To tension a generator belt, an M8 screw pulls a sliding plate along a steel deck. Design the fixed anchor for that screw. The screw's axis runs parallel to the deck, 20 mm above its top face, and the sliding plate's upturned tail stands 29 mm in front of the anchor. Nuts 13 mm across flats hold the screw on both faces of the anchor. The belt pulls forward with up to 500 N, on a vibrating outdoor machine. The plate, with its screw already fitted, is lowered onto the deck from above. Yearly need: 300.

Because the screw arrives from above, a plain hole will not do. The tab has an upright slot, 9 mm wide and open at the top, whose round bottom is centred on the screw's axis. The nuts then clamp the faces on either side of it.

The pull bends the tab at its foot: 500 N x 20 mm = 10 N m. A foot 40 mm wide and 4 mm thick has a section modulus of 107 mm³, so the stress is 94 MPa, which S235 carries. Above the foot the moment falls, and the tab narrows to 28 mm at its top, 33 mm over the deck, with 5 mm corner radii.

It is a flat laser-cut piece, welded upright to the deck. No bending or drilling is needed.

The model, in build123d:

```python
"""Jack tab, drawn lying flat. The origin is on the screw's axis, in the face toward the sliding plate; Y points up, and the deck's top face is at Y = -20."""

from build123d import *

PLATE = 4
CLEAR = {3: 3.4, 4: 4.5, 6: 6.6, 8: 9, 10: 11, 12: 13, 16: 16.5, 20: 20.5}  # bolt holes
JACK_UP = 16


class Outline(BaseSketchObject):
    """A polygon of corners (u, v), or (u, v, radius) where rounded."""

    def __init__(self, *corners, mode=Mode.ADD):
        face = Face(Wire.make_polygon([Vector(*c[:2]) for c in corners]))
        for u, v, radius in (c for c in corners if len(c) == 3):
            face = face.fillet_2d(radius, [face.vertices().sort_by_distance((u, v, 0))[0]])
        super().__init__(face if face.normal_at().Z > 0 else -face, mode=mode)


with BuildPart() as tab:
    with BuildSketch():
        Outline((-20, -PLATE - JACK_UP), (20, -PLATE - JACK_UP), (14, 13, 5), (-14, 13, 5))
        with Locations((0, 10)):
            SlotCenterToCenter(20, CLEAR[8], rotation=90, mode=Mode.SUBTRACT)
    extrude(amount=PLATE)

result = tab.part
```
